Two folding arms of a small quadcopter turn on hollow trunnions, and this piece holds the trunnions' upper ends to the body. With the datum midway between the hinges and on the piece's underside, the 5.4 mm trunnions stand at (±24, 0) and reach z 5.6, each with a 9 mm wave washer that pushes up with 13 N; the body offers four 3 mm bosses for 1.4 mm screws at (±16.6, ±10.9) and two 1.4 mm dowels, moulded with it in ABS, at (±15.9, 0), all seated at z 0. A knock on an arm can load a trunnion sideways with about 100 N, leads cross 6 mm above the underside, and two upright leaf springs, 17.2 mm long at x ±18.15 with their tops 0.4 mm below it, must not climb out; we need 100,000 a year.

The hinges must stay in line with each other, so one ABS moulding spans both. The dowels locate it through close 1.48 mm holes, and the screws, in 1.7 mm holes, clamp it.

Each trunnion runs in a collar 5.3 mm long with a 5.6 mm bore, tapered for the mould and chamfered at its mouth. The chamfer leaves 4.9 mm to bear, so the knock presses on it with 100 / (5.4 x 4.9) = 3.8 MPa, which is little for ABS. The dowels cannot hold that knock alone: across the strip it puts 100 x (24 + 15.9) / 31.8 = 125 N on the nearer one, or 125 / 1.54 = 81 MPa in shear, and ABS shears at about 30 MPa. The screws must take most of it by their grip, since their shanks have 0.15 mm of play all round and the dowels only 0.04 mm: if the plate slips, the dowels are loaded first, and may yield or shear before the shanks bear. How the dowels and screws share that knock needs a test.

The strip itself is 1.3 mm thick and 7.6 mm wide. Two ribs 3.6 mm high stiffen it against the washers' push, and shorter ribs run from the collars toward the screws. Its top stays at 5.3 mm, under the leads.

The wings that reach the screws also cover the leaf springs, so these need no fastening of their own.

CAD program (FreeCAD, mm):

```python
"""Hinge plate. Carries the upper bearings of both front hinges on two dowels and four screws, and keeps their detent springs in."""

import math

import FreeCAD as App
import Part
from FreeCAD import Vector

RIB_DRAFT = math.tan(math.radians(0.7))
ROOT_R = 0.3
FAR = 200  # beyond everything
FRONT = dict(hinge=(24, -28.5, 31), trunnion=17.4)
HUB_Z1 = 11.4
TRUNNION_D = 5.4
RUN = 0.2
BEARING_D = 7.7
WAVE_H = 0.4
PLATE_T = 1.3
PLATE_W = 7.6
PLATE_RIB = 3.6
PLATE_SCREW, DOWEL_X, DOWEL_D = (16.6, 10.9), 15.9, 1.4  # y from the hinge
SMALL = dict(hole=1.7)


def both(half):
    """A whole outline from its +x half."""
    return [*half, *((-x, y) for x, y in half[::-1] if x)]


def outline_wire(points, z=0):
    """A closed outline through points of the plan, at level z."""
    corners = [Vector(x, y, z) for x, y in points]
    return Part.makePolygon(corners + corners[:1])


def rib(x0, x1, y0, y1, root, tip, draft=RIB_DRAFT):
    """A block of these sizes at its tip, with draft from its root."""
    (x0, x1), (y0, y1) = sorted((x0, x1)), sorted((y0, y1))
    wires = []
    for z, t in ((root, draft * abs(tip - root)), (tip, 0)):
        wires.append(outline_wire([(x0 - t, y0 - t), (x1 + t, y0 - t), (x1 + t, y1 + t), (x0 - t, y1 + t)], z))
    return Part.makeLoft(wires, True, True)


def post(x, y, root, tip, d, draft=RIB_DRAFT):
    """A boss or core pin between two levels, d across at its tip."""
    height = tip - root
    return Part.makeCone(d / 2 + draft * height, d / 2, height, Vector(x, y, root))


def rooted(floor, *solids, r=ROOT_R):
    """Ribs that stand on a level floor, each with a radius round its root."""
    land = Part.makeBox(2 * FAR, 2 * FAR, FAR, Vector(-FAR, -FAR, floor - FAR))
    ribs = []
    for solid in solids:
        joined = solid.fuse(land)
        edges = [e for e in joined.Edges if e.Length < FAR and all(abs(p.Z - floor) < 0.001 for p in e.Vertexes)]
        ribs.append(joined.makeFillet(r, edges).cut(land))
    return ribs


def pair(*shapes):
    """These shapes on both sides."""
    return [*shapes, *(s.mirror(Vector(0, 0, 0), Vector(1, 0, 0)) for s in shapes)]


def hinge_bearing(arm, x, y, under):
    """The long upper bearing of a hinge, tapered like its trunnion, from the level under: its collar, and its bore with a lead-in."""
    top = under + arm["trunnion"] - HUB_Z1 - WAVE_H - 0.3
    bore = [post(x, y, under - 0.1, top + 0.3, TRUNNION_D + RUN), post(x, y, under - 0.1, under + 0.4, TRUNNION_D + RUN, 1)]
    return post(x, y, under + 0.5, top, BEARING_D), bore


def wall(a, b, thick, root, tip):
    """A rib between two points of the plan."""
    shape = rib(0, math.dist(a, b), -thick / 2, thick / 2, root, tip)
    angle = math.degrees(math.atan2(b[1] - a[1], b[0] - a[0]))
    place = App.Placement(Vector(*a, 0), App.Rotation(Vector(0, 0, 1), angle))
    return shape.transformed(place.toMatrix())


x, (u, v), half = FRONT["hinge"][0], PLATE_SCREW, PLATE_W / 2
collar, bore = hinge_bearing(FRONT, x, 0, 0)
wing = [(u - 5, half), (u - 1.9, v + 1.9), (u + 1.9, v + 1.9), (u + 1.9, v - 3), (x + 2, half - 0.6)]

outline = both([*((a, -b) for a, b in wing), *wing[::-1]])
plate = Part.Face(outline_wire(outline)).extrude(Vector(0, 0, PLATE_T))
ends = [Part.makeCylinder(BEARING_D / 2 + 0.1, PLATE_T, Vector(s * x, 0, 0)) for s in (1, -1)]
plate = plate.fuse(ends).removeSplitter()

ribs = rooted(PLATE_T, *(rib(-x, x, s * (half - 1.6), s * (half - 0.4), PLATE_T / 2, PLATE_T + PLATE_RIB) for s in (1, -1)))
plate = plate.fuse(ribs).removeSplitter()

walls = rooted(PLATE_T, *(wall((x - 1.5, s * 2.4), (u - 0.3, s * (v - 2.2)), 1.1, PLATE_T / 2, PLATE_T + 2.4) for s in (1, -1)))
plate = plate.fuse(pair(collar, *walls)).removeSplitter()

plate = plate.cut(pair(*bore))
holes = [Part.makeCylinder(SMALL["hole"] / 2, 10, Vector(i * u, j * v, -1)) for i in (1, -1) for j in (1, -1)]
holes += [Part.makeCylinder(DOWEL_D / 2 + 0.04, 10, Vector(i * DOWEL_X, 0, -1)) for i in (1, -1)]
plate = plate.cut(holes).removeSplitter()

result = plate
Part.show(result)
```
